Give a transformer's core an earth point that a fitter can reach from above. An M4 stud, clinched into your part, takes the ring lug over the core's top.

Heights are from the mounting plate, depths from the core's rear face.
- Core: top at height 83, 46 mm deep.
- Two M4 core bolts, one above the other at heights 11 and 75, clamp your part against the rear face.
- A steel foot 1.5 mm thick lies on that face up to height 24, under the lower bolt.
- A toothed washer, 1 mm thick when pressed, goes under your part at each bolt, to bite the foot and the core.
- Sideways, the core's edge is 8 mm from the bolts' line and the coil's flange 8.25 mm on the other side.

Resistance from stud to core and foot must be under 0.1 Ω. The unit is dipped in varnish with the stud masked. 20,000 a year.

The part joins two bolts and a stud round a corner, so it is one bent strip: DC01 steel, 12 x 2 mm, blanked, bent and zinc-plated so that the lug's seat stays clean. Twelve millimetres leaves 2 mm to the core's edge and over 2 mm to the coil.

The two seats are not in one plane: the upper is 1 mm off the core, the lower 2.5 mm because of the foot. A joggle takes up the 1.5 mm at a gentle 10°, between heights 32 and 40.5, clear above the foot. Both washers are then pressed squarely.

At the top the strip bends forward, 0.5 mm above the core, and runs 16.5 mm in from the rear face. The stud's 4 mm hole is 9 mm in. The inside bend radius is 2 mm, one thickness.

An M4 clinch stud wants about 7.2 mm from the hole's middle to any edge. A plain 12 mm strip that ran 16 mm in would give it 6 mm to the sides and 7 mm to the end, so the steel could bulge and grip the stud less. The run over the core is therefore 15 mm wide from 2 mm past the bend, and the stud has 7.5 mm to the sides and to the end. This still leaves 0.5 mm to the core's edge and 0.75 mm to the coil's flange.

Bolt holes are 5.2 mm and leave 13.6 mm² of steel. The strip itself has about 0.5 mΩ, so the contacts decide the resistance, and that has to be measured.

The model, in build123d:

```python
"""Earth strap. z = 0 is the mounting plate, x = 0 the bolts' line and y = 0 the middle of the core's depth; the core's rear face is at y = 23."""

from math import radians, tan
from build123d import *

CORE_W, STACK, CORE_Z = 96, 46, 43
LEG = CORE_W / 6
CORE_H = 5 * LEG
BOLT_Z = 32
FOOT_T = 1.5
BOLT_HOLE = 5.2
STRAP_W, STRAP_T, STRAP_R, STRAP_END = 12, 2, 2, 6.5
PAD_W, PAD_Y, PAD_R = 15, 20, 0.5  # wider run over the core, for the clinch stud's edge distance
JOGGLE_Z, JOGGLE_ANGLE = 32, 10
EARTH_Y, EARTH_Z, EARTH_D = 14, CORE_Z + CORE_H / 2 + 0.5, 4
TOOTHED_T = 1


def bent_strip(line, radius, thickness, side=Side.LEFT):
    """The section of a strip that lies along one side of a line with rounded corners."""
    with BuildSketch(mode=Mode.PRIVATE) as section:
        with BuildLine():
            FilletPolyline(*line, radius=radius)
            offset(amount=thickness, side=side)
        make_face()
    return section.sketch


def strap_line():
    """The strap's middle: up from the rear foot, in by the foot's thickness, and over the core."""
    y, top = STACK / 2 + TOOTHED_T + STRAP_T / 2, EARTH_Z + STRAP_T / 2
    return [(y + FOOT_T, CORE_Z - BOLT_Z - STRAP_W / 2), (y + FOOT_T, JOGGLE_Z),
            (y, JOGGLE_Z + FOOT_T / tan(radians(JOGGLE_ANGLE))), (y, top), (STRAP_END, top)]


with BuildPart() as part:
    with BuildSketch(Plane.YZ):
        for side in (Side.LEFT, Side.RIGHT):
            add(bent_strip(strap_line(), STRAP_R + STRAP_T / 2, STRAP_T / 2, side))
    extrude(amount=STRAP_W / 2, both=True)
    # wider run round the stud, from 2 mm past the bend
    with Locations((0, STRAP_END, EARTH_Z)):
        Box(PAD_W, PAD_Y - STRAP_END, STRAP_T, align=(Align.CENTER, Align.MIN, Align.MIN))
    fillet(part.edges().filter_by(Axis.Z).group_by(Axis.Y)[1], PAD_R)
    with BuildSketch(Plane.XZ), Locations((0, CORE_Z - BOLT_Z), (0, CORE_Z + BOLT_Z)):
        Circle(BOLT_HOLE / 2)
    extrude(amount=-STACK, mode=Mode.SUBTRACT)
    with Locations((0, EARTH_Y, EARTH_Z)):
        Hole(EARTH_D / 2)
    fillet(part.edges().filter_by(Axis.Y).group_by(Axis.Z)[0], STRAP_R)
    fillet(part.edges().filter_by(Axis.Z).group_by(Axis.Y)[0], STRAP_R)

result = part.part
```
